A caster's fork hangs between two ball rows. This cup carries the lower row and also gives the swivel lock something to catch. Depths are below its clamped top face.
- Held by a pin, 9 mm square with 2 mm corner radii; the pin's tail below is 14 mm across.
- Passes through a 29 mm hole in the fork, 4.8 to 7.3 mm deep.
- Balls: twenty-four of 4 mm, centres at 16.5 mm radius, 9 mm deep; axial play under 0.3 mm, with no shimming.
- Lock tooth: rises from 12.7 mm deep at 19 to 21.4 mm radius; 1.4 mm wide at its tip, 2.8 mm at its root. It must catch within 15 degrees.
- The fork leaves 22.5 mm radius round the cup.
- Loads: 190 N down at one side; 63 N sideways from the tooth.
- 200,000 a year.

One drawn cup can do both jobs if its flange carries the balls inside and the notches outside. It is 1.5 mm S355, zinc plated. The steep neck clears the fork's hole by 0.7 mm.

The ball groove is coined to 2.05 mm radius and lies 0.1 mm below the balls. That play would be lost in pressing tolerances, so the cup is drawn deeper and closed onto the balls in riveting.

The flange's underside is 12.2 mm deep, 0.5 mm above the resting tooth. Its rim has 24 notches, 3 mm wide, so the 2.8 mm tooth fits. The tip enters directly over 1.6 mm of each 5.2 mm pitch; from anywhere else the fork first turns up to about 10 degrees, and about 13 before the tooth bears on a flank. The notches start at 18.7 mm radius, with rounded inner corners. The rim ends at 21.7 mm, 0.8 mm inside the fork.

The part in CadQuery (millimetres):

```python
"""Lower cup, as riveting leaves it. The press draws it 0.4 mm deeper."""

import math

import cadquery as cq

HEIGHT = 104.5
PLATE_T = 2.5
DISH = 3
PIN_HOLE = 9
PIN_CORNER = 2
BALL_D, TRACK_R, HEAD_PLAY = 4, 2.05, 0.1
LOWER_ROW = (24, 16.5, 88.5)
CUP_T = 1.5
CUPS_Z = HEIGHT - DISH - PLATE_T - CUP_T
LOWER_LINE = [(0, 0), (12, 0, 4), (14.6, -10.7, TRACK_R)]
NOTCHES, NOTCH_W, NOTCH_R, TEETH_R = 24, 3, 18.7, 21.7

_, (top_r, top_z, top_fillet), (foot_r, foot_z, foot_fillet) = LOWER_LINE

# The other face of the sheet: its corners lie lower and further in
slope = math.atan2(top_z - foot_z, foot_r - top_r)
inset = CUP_T * math.tan(slope / 2)
under_top = (top_r - inset, top_z - CUP_T)
under_foot = (foot_r - inset, foot_z - CUP_T)


def corner(r, z):
    return cq.selectors.NearestToPointSelector((r, z, 0))


# The section of the sheet (r, z)
section = (
    cq.Sketch()
    .polygon([
        (0, -CUP_T),
        under_top,
        under_foot,
        (TEETH_R, foot_z - CUP_T),
        (TEETH_R, foot_z),
        (foot_r, foot_z),
        (top_r, top_z),
        (0, 0),
        (0, -CUP_T),
    ])
    .reset().vertices(corner(top_r, top_z)).fillet(top_fillet)
    .reset().vertices(corner(*under_top)).fillet(top_fillet - CUP_T)
    .reset().vertices(corner(foot_r, foot_z)).fillet(foot_fillet)
    .reset().vertices(corner(*under_foot)).fillet(foot_fillet + CUP_T)
    .reset()
)
cup = cq.Workplane("XZ").placeSketch(section).revolve(360, (0, 0), (0, 1))

# The groove under the row of balls
_, row_r, row_z = LOWER_ROW
track = (
    cq.Workplane("XZ")
    .moveTo(row_r, row_z - (CUPS_Z + HEAD_PLAY) + TRACK_R - BALL_D / 2)
    .circle(TRACK_R)
    .revolve(360, (0, 0), (0, 1))
)

notch = (
    cq.Sketch()
    .rect(2 * (TEETH_R - NOTCH_R), NOTCH_W)
    .vertices()
    .fillet(CUP_T / 2)
    .reset()
)
notches = (
    cq.Workplane("XY")
    .polarArray(TEETH_R, 0, 360, NOTCHES)
    .placeSketch(notch)
    .extrude(-20)
)

pin_hole = (
    cq.Workplane("XY")
    .rect(PIN_HOLE, PIN_HOLE)
    .extrude(20, both=True)
    .edges("|Z")
    .fillet(PIN_CORNER)
)

result = cup.cut(track).cut(notches).cut(pin_hole)
```
